Each wheel hub of a small vehicle runs in two ball bearings, 25 x 42 x 9 mm, and a ring is needed between their inner races. The races sit on a steel hub of 25 mm diameter and measure 31 mm across their faces; another ring holds the outer races 14 mm apart.

At the driven wheels, tightening an M15 x 1 nut to 40 N m clamps hub, races and ring together with about 13 kN. The balls must not be loaded sideways by that clamping, in frost or in summer heat. The ring turns with the wheel, behind the bearings' seals, and 800 are needed a year.

All the clamping force passes through this ring, so its length and its end faces matter most. It is turned from steel tube and ground to 14 mm, the same width as the ring between the outer races. If the two differed, the nut would press the balls against the sides of their tracks. The bearings' end play takes up only a few hundredths of a millimetre, and ordinary turning may leave a ring 0.2 mm out. So both end faces are ground after turning, to a width of 14 ±0.01 mm and parallel within 0.01 mm. The same width and parallelism are asked of the outer ring's designer; the two rings then differ by 0.02 mm at most, which the end play takes up.

The bore is 25.1 mm, to slide over the hub. The outside is 29 mm, 1 mm inside the races' edge all round, so it can't touch the seals.

With its outer edges chamfered by 0.4 mm, each end face has 130 mm². The races' bores are rounded at their corners by up to 0.6 mm, so they touch only 85 mm² of it. It bears 13,000/85 = 153 MPa there, two thirds of what S235 yields at. Steel also grows with heat as the hub does, so the clamping stays the same; aluminium would tighten in summer and slacken in frost.

CAD program (CadQuery, mm):

```python
"""Inner spacer."""

import cadquery as cq

BEARING_GAP = 14  # end faces ground to +-0.01 and parallel within 0.01, to match the outer ring
BEARING_BORE = 25
HUB_NECK_D = 29


def tube(outer, inner, length, edge=0.4):
    return (
        cq.Workplane("XY")
        .circle(outer / 2)
        .extrude(length)
        .edges("%CIRCLE")
        .chamfer(edge)
        .cut(cq.Workplane("XY").circle(inner / 2).extrude(length))
    )


INNER_SPACER = (HUB_NECK_D, BEARING_BORE + 0.1)

result = tube(*INNER_SPACER, BEARING_GAP)
```
